Design the plate that closes a robot's shoulder drive, carries its two motors and ties the reducer's fixed side to the turret's cheek. Measure from the cheek's outer face, outward positive. The cheek has a 590 mm bore and a flat face out to 736 mm. The reducer's face lies at −142, with a 476 mm recess 10 deep and thirty M20 threads on a 526 circle. A 186 mm input wheel turns at −25 to +5; its shaft ends in a 30 × 72 × 19 bearing at +16 to +35. The motors stand 127.5 mm either side of the axis, with 174 mm square flanges, 114.3 spigots and four M12 screws on a 200 circle. Their pinion teeth lie 44 to 80 mm ahead of the flange and must cover the wheel. Torque is 51 kN m steady and 125 at peak. The chamber holds grease: an O-ring in the reducer's face, of 490 mm bore and 4 mm cord, and one in each motor's flange seal against the plate. Yearly need: 200.

The plate has to reach 142 mm into the cheek and still hold motors outside it, so it becomes a deep bell. Ductile iron, sand-cast and then milled, gives that shape with little to cut away.

Two spigots centre it: 589.8 mm in the cheek, and 475.94 mm, 8 long, in the reducer. The closer fit is at the reducer, where the gears need it. The motor face stands at +52, which puts the pinions over the wheel with 3 mm to spare on each side. The wall behind that face is 32 mm thick and also holds the shaft's bearing.

The full torque passes through two screw rings. At about 160 kN a screw, thirty M20 at 263 mm radius hold 30 × 160 × 0.15 × 0.263 = 189 kN m by friction. Twenty-four M20 at 330 mm hold 190. Both exceed the 125 peak. The long screws run inside the bell's 49 mm wall. Two M10 threads jack the plate off for service, and two ports serve the grease.

The part in build123d (millimetres):

```python
"""Motor plate. z runs outward along the drive's axis; the cheek's outer face, from which the brief measures, lies at z = 640."""

import functools
import math
from collections import namedtuple
from build123d import *

SPIGOT_H = 8
CHEEK_FACE = 640
CHEEK_BORE = 590
PLATE_D, PLATE_SEAT, PLATE_RING_D, PLATE_RING, PLATE_HUB_D, MOTOR_U = 724, 660, 584, 684, 440, 692
PLATE_ROOM_D, PLATE_WALL_U, CARRIER_U, CARRIER_PILOT = 476, 660, 498, 476
SMALL_BEARING = (30, 72, 19)
MOTOR_FLANGE_T = 18
MOTOR_SPIGOT = 114.3
MOTOR_PCD = 200
MODULE = 3
TEETH = {"J1": (25, 85), "J2": (25, 60), "J3": (25, 60), "J4": (22, 88), "J5": (27, 83), "J6": (32, 78)}
WHEEL_GAP, SHOULDER_GAP = (MODULE * sum(TEETH[j]) / 2 for j in ("J1", "J2"))
SLIP = 0.06
WIDE_SLIP = 0.2
THREADS = {4: (0.7, 4.5), 6: (1, 6.6), 8: (1.25, 9), 10: (1.5, 11), 12: (1.75, 13.5), 16: (2, 17.5), 20: (2.5, 22)}
COUNTERBORE_16 = 26
SPOT_FACES, SPOT = {8: 15, 12: 20, 16: COUNTERBORE_16, 20: 33}, 2  # under each head that bears on a cast face: diameters, and their depth
CUT = Mode.SUBTRACT


def plane(axis, h=0):
    """The plane across an axis at h. Its sketch coordinates are (y, z), (x, z) or (x, y)."""
    return {"X": Plane.YZ.offset(h), "Y": Plane.XZ.offset(-h), "Z": Plane.XY.offset(h)}[axis]


def facing(way, h=0, at=(0, 0)):
    """A place on the plane across an axis at h, whose z looks along way, such as "-Y"."""
    sign, axis = (1 if way[0] == "+" else -1), way[1]
    normal = Vector(*(sign * (axis == a) for a in "XYZ"))
    return Plane(plane(axis, h).from_local_coords(at), plane(axis).x_dir, normal).location


def polar(r, angle, about=(0, 0)):
    return (about[0] + r * math.cos(math.radians(angle)), about[1] + r * math.sin(math.radians(angle)))


def evenly(count, start=0):
    return [start + 360 * k / count for k in range(count)]


def circle_of(place, r, angles):
    return [place * Pos(*polar(r, a)) for a in angles]


def chamfered(points):
    """Corners (u, v, -c) become chamfers of that size."""
    out = []
    for k, p in enumerate(points):
        if len(p) == 3 and p[2] < 0:
            out += [tuple(a - (b - a) * p[2] / math.dist(p[:2], q[:2]) for a, b in zip(p[:2], q)) for q in (points[k - 1], points[(k + 1) % len(points)])]
        else:
            out.append(p)
    return out


def outline(points):
    """A face from corners (u, v), (u, v, radius) or (u, v, -chamfer)."""
    points = chamfered(points)
    corners, ends = [Vector(*p[:2]) for p in points], []
    for k, p in enumerate(points):
        here = corners[k]
        if len(p) < 3 or not p[2]:
            ends.append([here])
            continue
        a, b = (corners[k - 1] - here).normalized(), (corners[(k + 1) % len(points)] - here).normalized()
        half = math.acos(a.dot(b)) / 2
        ends.append([here + a * (p[2] / math.tan(half)), here + (a + b).normalized() * (p[2] / math.sin(half) - p[2]), here + b * (p[2] / math.tan(half))])
    edges = [Edge.make_three_point_arc(*e) for e in ends if len(e) == 3]
    edges += [Edge.make_line(e[-1], f[0]) for e, f in zip(ends, ends[1:] + ends[:1]) if (e[-1] - f[0]).length > 1e-6]
    return Face(Wire(edges))


def round_body(profile, place=Location()):
    """A solid of revolution about the place's z from corners (r, z) or (r, z, radius)."""
    return Solid.revolve(Plane.XZ * outline(profile), 360, Axis.Z).moved(place)


def turned(profile, place=Location(), mode=Mode.ADD):
    revolve((Plane.XZ * outline(profile)).moved(place), Axis.Z.located(place), mode=mode)


def seat(place, d, depth, s=0, through=False):
    """A bored seat with a lead-in; with stock, the cored hole that it is cut from."""
    r, low = d / 2 - s, -depth - (s + 1 if through else -s)
    turned([(0, low), (r, low), *([(r, s + 1)] if s else [(r, -1), (r + 1, 0), (r + 1, 1)]), (0, s + 1)], place, CUT)


def housing(bearing):
    """The diameter of the seat that a bearing's outer ring is pressed into: N7 for the narrow bearings, P7 for the wide roller bearings."""
    return bearing[1] - (0.015 if bearing[2] <= 30 else 0.06 if bearing[1] < 200 else 0.08)


Hole = namedtuple("Hole", "place d depth tap thread ream flat", defaults=(0, 0, 0, False))


def tapped(places, m, thread):
    """Holes with a thread of that depth, drilled two and a half pitches deeper."""
    pitch = THREADS[m][0]
    return [Hole(p, round(m - pitch - 0.01, 1) + 0.1 * (m == 8), thread + math.ceil(2.5 * pitch), m, thread) for p in places]


def ports(places, depth):
    """Grease ways, tapped at their mouths for a plug or nipple. A plug tightens on the thread's end, and can't pass the way behind it."""
    return [h._replace(depth=depth) for h in tapped(places, 10, 12)]


def spot_faces(places, d, above):
    """Flat seats at the places, sunk from so far above them."""
    return [Hole(p * Pos(0, 0, above), d, above, flat=True) for p in places]


def drill(holes):
    """Cuts holes as their drills and taps leave them."""
    tools = []
    for h in holes:
        r, top = h.d / 2, 0.5
        wide, deep = (h.tap, h.thread) if h.tap else (h.ream, h.depth)
        mouth = [(wide / 2, top), (wide / 2, -deep), (r, -deep)] if wide else [(r, top)]
        tools.append(round_body([(0, top), *mouth, (r, -h.depth), (0, -h.depth - 0.6 * r * (not h.flat))], h.place))
    for flat in (True, False):
        if batch := [tool for tool, h in zip(tools, holes) if h.flat == flat]:
            add(batch, mode=CUT, clean=False)


class Screws(namedtuple("Screws", "m length grip places")):
    """Socket screws whose heads bear at places, and whose threads take hold grip further down."""

    def at(self, depth):
        return [p * Pos(0, 0, -depth) for p in self.places]

    def moved(self, place):
        return self._replace(places=[place * p for p in self.places])

    def clearance(self, start=0, end=None):
        return [Hole(p, THREADS[self.m][1], (end or self.grip) - start + 1) for p in self.at(start)]

    def clearance_from_below(self):
        return [Hole(p * Rot(180, 0, 0), THREADS[self.m][1], self.grip + 2 * SPOT) for p in self.at(self.grip)]

    def seats(self, above=2 * SPOT):
        return spot_faces(self.places, SPOT_FACES[self.m], above)

    def taps(self, thread=None):
        return tapped(self.at(self.grip), self.m, thread or math.ceil(self.length - self.grip) + math.ceil(2 * THREADS[self.m][0]))


SHOULDER_MOTORS = [Pos(x, 0, MOTOR_U) for x in (-SHOULDER_GAP, SHOULDER_GAP)]


def motor_screws(*motors):
    return Screws(12, 30, MOTOR_FLANGE_T, [p for m in motors for p in circle_of(m * Pos(0, 0, MOTOR_FLANGE_T), MOTOR_PCD / 2, evenly(4, 45))])


PLATE_SCREWS = Screws(20, 55, PLATE_SEAT - CHEEK_FACE, circle_of(Pos(0, 0, PLATE_SEAT), 330, evenly(24)))
CARRIER_SCREWS = Screws(20, 220, PLATE_RING - CARRIER_U, circle_of(Pos(0, 0, PLATE_RING), 263, evenly(30)))
PLATE_NIPPLE = Pos(0, 130, MOTOR_U)
PLATE_PLUG = Pos(0, -150, MOTOR_U)
PLATE_JACKS = circle_of(Pos(0, 0, PLATE_SEAT), 330, (-112.5, -67.5))  # threads that jack the plate off; one of the two is kept plugged
BEARING_U = PLATE_WALL_U - 6  # the boss for the input shaft's bearing
DRIVE_BEARING_U = BEARING_U + 2


@functools.cache
def plate_casting(s=0):
    with BuildPart() as plate:
        spigot, pilot, lip = CHEEK_BORE / 2 + (s or -WIDE_SLIP / 2), CARRIER_PILOT / 2 + (s or -SLIP / 2), CARRIER_U - SPIGOT_H
        relief = DRIVE_BEARING_U + SMALL_BEARING[2] + 4  # the bearing stands on its outer ring alone
        turned([(0, relief), (29, relief), (29, BEARING_U - s), (55, BEARING_U - s), (55, PLATE_WALL_U), (PLATE_ROOM_D / 2, PLATE_WALL_U, 12), (PLATE_ROOM_D / 2, lip + 45),
                (PLATE_ROOM_D / 2 - 12, lip + 25), (PLATE_ROOM_D / 2 - 12, lip), (pilot, lip, 0 if s else -1), (pilot, CARRIER_U - s),
                (CHEEK_BORE / 2 - 8, CARRIER_U - s), (CHEEK_BORE / 2 - 5, CHEEK_FACE - 20), (spigot, CHEEK_FACE - 20), (spigot, CHEEK_FACE - s),
                (PLATE_D / 2, CHEEK_FACE - s), (PLATE_D / 2, PLATE_SEAT + s), (PLATE_RING_D / 2 + 2, PLATE_SEAT + s), (PLATE_RING_D / 2 + 2, PLATE_RING + s),
                (PLATE_HUB_D / 2 + 4, PLATE_RING + s), (PLATE_HUB_D / 2 + 4, MOTOR_U + s), (0, MOTOR_U + s)])
        for motor in SHOULDER_MOTORS:
            seat(motor, MOTOR_SPIGOT, MOTOR_U - PLATE_WALL_U, s, True)
        seat(facing("-Z", BEARING_U), housing(SMALL_BEARING), SMALL_BEARING[2] + 2, s)
    return plate.part


PLATE_HOLES = [*PLATE_SCREWS.clearance(), *CARRIER_SCREWS.clearance(), *motor_screws(*SHOULDER_MOTORS).taps(), *ports([PLATE_NIPPLE, PLATE_PLUG], 40),
               *tapped(PLATE_JACKS, 10, PLATE_SEAT - CHEEK_FACE + 3), *tapped(circle_of(Pos(0, 0, MOTOR_U), 204, (60, 73, 269, 282)), 8, 12)]

with BuildPart() as plate:
    add(plate_casting())
    drill(PLATE_HOLES)

result = plate.part
```
